This part holds a wheel's drive motor above the axle, on the flat outer face of a fork. We build 80 a year, for outdoor use.

Positions are (across, up) from the axle, in mm.
- Fork: four M6 on a 68 circle at 45°, two 6 mm dowels at (0, ±34) standing out 9. The part keeps a 52 mm bearing in; a 42 mm hub turns through it.
- Gearbox: centre (178.7, 265), 60 pilot, four M6 on a 90 circle at 45°. It must shift 2.5 each way along the line of centres to tension the belt.
- Tensioner block: M6 at (163.7, 204) and (193.7, 204).
- Crossbar: M6 at (154.5, 336.7) and (194.5, 336.7).
- Belt guard: M4 studs at (143, 212), (172, 144), (130, 78), (53, 78). Its rim runs round radii of 56 about both shafts and 22 about (90, 18) and (213, 196); the part closes its back.

Peak wheel torque is 100 N m; the belt pulls 2.9 kN.

The guard's rim sets most of the outline: the plate follows it, so it closes the guard's back without another sheet. A tab runs on up to the crossbar.

I cut it from 9.53 mm 6061-T6. That is thick enough to cover the 9 mm dowels, which take the load while the screws only clamp. Torque puts 100 / 0.068 = 1,470 N on each dowel. Half the belt's pull adds 1,450 N at 56°, together about 2,600 N, or 48 MPa on the hole's wall. The laser is too rough for that fit, and a reamer follows the hole it finds. So the plate is centred on the axle and the dowel holes are reamed through into the fork, before its dowels go in; the plate's are then opened to 6.03 mm.

The axle bore is 46 mm: it overlaps the bearing by 3 mm and clears the hub by 2. The gearbox's pilot and screws sit in slots along the line of centres, 5 mm longer than wide, for the tensioning. The M4 stud holes are tapped. The outline's edges are broken by 0.3 mm, and the plate is anodised.

The model, in CadQuery:

```python
"""Motor arm."""

import math
import cadquery as cq

P10 = 9.53
P13 = 12.7
EDGE_BREAK = 0.3  # on cut edges that a hand meets
DOWEL_SLIP = 6.03
TYRE_D = 410
AXLE_Z = TYRE_D / 2
BEARING_D = 52
ARM_PCD = 68
BELT_CENTRES, BELT_ANGLE, GEARBOX, GEARBOX_PCD = 319.6, 56, 90, 90
MOTOR_V, MOTOR_H = BELT_CENTRES * math.cos(math.radians(BELT_ANGLE)), BELT_CENTRES * math.sin(math.radians(BELT_ANGLE))
JACK_H = MOTOR_H - GEARBOX / 2 - 16
JACK_BOLT_V = (-15, 15)
GUARD_R = 56
GUARD_POSTS = [(143, 212), (172, 144), (130, 78), (53, 78)]
BOX_V0 = 106
BOX_V1 = 243
BOX_TOP = 548
SIDES = (-1, 1)


def polar(centre, radius, angle):
    return centre[0] + radius * math.cos(angle), centre[1] + radius * math.sin(angle)


def ring(diameter, count, start=0, centre=(0, 0)):
    return [polar(centre, diameter / 2, math.radians(start + 360 * k / count)) for k in range(count)]


ARM_DOWELS = ring(ARM_PCD, 2, 90)


def guard_outline():
    """The belt guard in (across, up) from the axle: straight runs tangent to arcs about both pulleys and two lower corners."""
    arcs = [((0, 0), GUARD_R), ((90, 18), 22), ((MOTOR_V + GUARD_R - 22, 196), 22), ((MOTOR_V, MOTOR_H), GUARD_R)]
    normals = [
        math.atan2(b[1] - a[1], b[0] - a[0]) - math.acos((r - s) / math.dist(a, b))
        for (a, r), (b, s) in zip(arcs, arcs[1:] + arcs[:1])
    ]
    outline = cq.Workplane("XY")
    for k, (centre, radius) in enumerate(arcs):
        start, end = normals[k - 1], normals[k]
        middle = start + (end - start) % (2 * math.pi) / 2
        first = polar(centre, radius, start)
        outline = outline.lineTo(*first) if k else outline.moveTo(*first)
        outline = outline.threePointArc(polar(centre, radius, middle), polar(centre, radius, end))
    return outline.close()


def tie_screws():
    return [((BOX_V0 + BOX_V1) / 2 + side * 20, BOX_TOP - P13 / 2 - AXLE_Z) for side in SIDES]


def jack_bolts():
    return [(MOTOR_V + v, JACK_H) for v in JACK_BOLT_V]


head = (
    cq.Workplane("XY")
    .box(211 - 138, BOX_TOP - AXLE_Z + 2 - MOTOR_H, P10, centered=False)
    .edges("|Z")
    .fillet(5)
    .translate((138, MOTOR_H, 0))
)

arm = (
    guard_outline()
    .extrude(P10)
    .union(head)
    # the motor slides to tension the belt
    .pushPoints([(MOTOR_V, MOTOR_H)])
    .slot2D(5 + 60.6, 60.6, BELT_ANGLE)
    .cutBlind(P10)
    .pushPoints(ring(GEARBOX_PCD, 4, 45, (MOTOR_V, MOTOR_H)))
    .slot2D(5 + 7, 7, BELT_ANGLE)
    .cutBlind(P10)
)

# the outline and the slots are broken, the round holes stay sharp
arm = arm.faces("|Z").edges().chamfer(EDGE_BREAK)

arm = (
    arm.pushPoints([(0, 0)])
    .circle((BEARING_D - 6) / 2)
    .cutBlind(P10)
    .pushPoints(ring(ARM_PCD, 4, 45) + tie_screws() + jack_bolts())
    .circle(7 / 2)
    .cutBlind(P10)
    .pushPoints(ARM_DOWELS)
    .circle(DOWEL_SLIP / 2)
    .cutBlind(P10)
    .pushPoints(GUARD_POSTS)
    .circle(4 / 2)
    .cutBlind(P10)
)

result = arm
```
